This part carries the lift gearmotor of a pallet shuttle between two cross members, and keeps chain grease off the battery beside it. Sizes are in mm: y from midway between the members, z above the rail.

- Members: facing sides at y = ±268, 12 thick. Each has a slot 10.5 wide, from z = 81.75 to 108.25.
- Gearmotor: axis at y = 199, z = 83. It has an 80 pilot and eight M10 threads on a 108 circle, the first 22.5° off level. It gives 700 N m at peak.
- Its pinions, 77.7 across, are already on its shaft when it goes in.
- A chain runs past the far side, 14.9 from the gearmotor's flange face.
- A 30 shaft crosses at y = -157.5, z = 102, and is adjusted by -1 to +3 along y.
- The battery tray closes the underside at z = 16, with M5 screws at y = ±90.
- The deck leaves room up to z = 150.
- 200 a year.

The part must be a mount and a wall at once, so one full plate from z = 16 to 148 does both. It is 10 mm S355, cut by laser. A tenon at each end enters a member's slot and sets the height for welding.

The pilot hole is bored, because it centres the gearbox. At 80 mm it also lets the 77.7 mm pinions through, so they can be fitted on the bench.

Eight screws share the peak torque: 700 / 0.054 / 8 = 1.6 kN each. Their heads are countersunk, as the chain passes only 4.9 mm from the plate's face. The countersinks are 5.7 deep, which leaves 4.3 mm of plain hole.

A 50 mm hole passes the cross shaft with 7 mm to spare at the far end of its adjustment. Two M5 threads, 12 deep in the lower edge, hold the battery tray.

CAD program (build123d, mm):

```python
"""Motor rib. Carries the lift gearmotor, and keeps chain grease off the battery.

Drawn flat: x and y here are the brief's y and z, and the gearmotor's flange lies on z = 0."""

import math
from build123d import *

BOTH = (-1, 1)
CLEAR = {3: 3.4, 4: 4.5, 5: 5.5, 6: 6.6, 8: 9, 10: 11, 12: 13.5}
SUNK_HEAD = 2.24  # ISO 10642: head across, in thread diameters
PLATE_T = 10
FLOOR_Z = 16
MEMBER_TOP = 148
MEMBER_Y = 268
MEMBER_T = 12
RIB_X = 210
MEMBER_MID = MEMBER_Y + MEMBER_T / 2
TENONS = {  # from and to, along the edge that carries it
    "member": (114, 134), "bulkhead": (104, 134), "end plate": (96, 132), "lift web": (100, 120), "pin guide": (229, 259), "rib": (82, 108), "strut": (96, 112),
    "switch bracket": (76, 104), "torque lug": (42, 66), "bridge": (165, 200), "side web": (30, 60), "cap plate": (580, 604), "sill": (324, 364), "roller plate": (-36, 36)}
TRAY_SCREWS = [(x, e * MEMBER_MID) for x in (-135, 20, 175) for e in BOTH] + [(RIB_X + 5, y) for y in (-90, 90)]
CROSS_Y = -157.5
CROSS_Z = 102
LIFT_MOTOR_Y, LIFT_MOTOR_Z, LIFT_PILOT_D, LIFT_PCD, LIFT_BOLTS = 199, 83, 80, 108, 8


def outline(*corners):
    """A closed outline through (x, y) or (x, y, corner radius)."""
    with BuildSketch(mode=Mode.PRIVATE) as sketch:
        points = [c[:2] for c in corners]
        clockwise = sum(a[0] * b[1] - a[1] * b[0] for a, b in zip(points, points[1:] + points[:1])) < 0
        Polygon(*(points[::-1] if clockwise else points), align=None)
        for x, y, radius in (c for c in corners if len(c) == 3):
            fillet(sketch.vertices().sort_by_distance((x, y, 0))[0], radius)
    return sketch.sketch


def window(x0, x1, y0, y1, radius=0):
    return outline(*((x, y, radius) if radius else (x, y) for x, y in ((x0, y0), (x1, y0), (x1, y1), (x0, y1))))


def tenon(name, edge, way, length=PLATE_T):
    """Stands on an upright edge, and ends flush with the far face of the plate that it enters."""
    return window(edge, edge + way * length, *TENONS[name])


LIFT_FLANGE = [(LIFT_PCD / 2 * math.cos(a), LIFT_PCD / 2 * math.sin(a)) for a in (math.tau * (k + 0.5) / LIFT_BOLTS for k in range(LIFT_BOLTS))]

with BuildPart() as plate:
    with BuildSketch():
        add([window(-MEMBER_Y, MEMBER_Y, FLOOR_Z, MEMBER_TOP), *(tenon("rib", e * MEMBER_Y, e, MEMBER_T) for e in BOTH)])
        with Locations((LIFT_MOTOR_Y, LIFT_MOTOR_Z)):
            Circle(LIFT_PILOT_D / 2, mode=Mode.SUBTRACT)
        with Locations((CROSS_Y, CROSS_Z)):
            Circle(25, mode=Mode.SUBTRACT)
    extrude(amount=PLATE_T)
    with Locations((LIFT_MOTOR_Y, LIFT_MOTOR_Z, PLATE_T)), Locations(*LIFT_FLANGE):
        CounterSinkHole(CLEAR[10] / 2, SUNK_HEAD * 10 / 2, counter_sink_angle=90)
    with BuildSketch(Plane.XZ.offset(-FLOOR_Z)):
        with Locations(*((y, PLATE_T / 2) for x, y in TRAY_SCREWS if x == RIB_X + 5)):
            Circle(5 / 2)
    extrude(amount=-12, mode=Mode.SUBTRACT)

result = plate.part
```
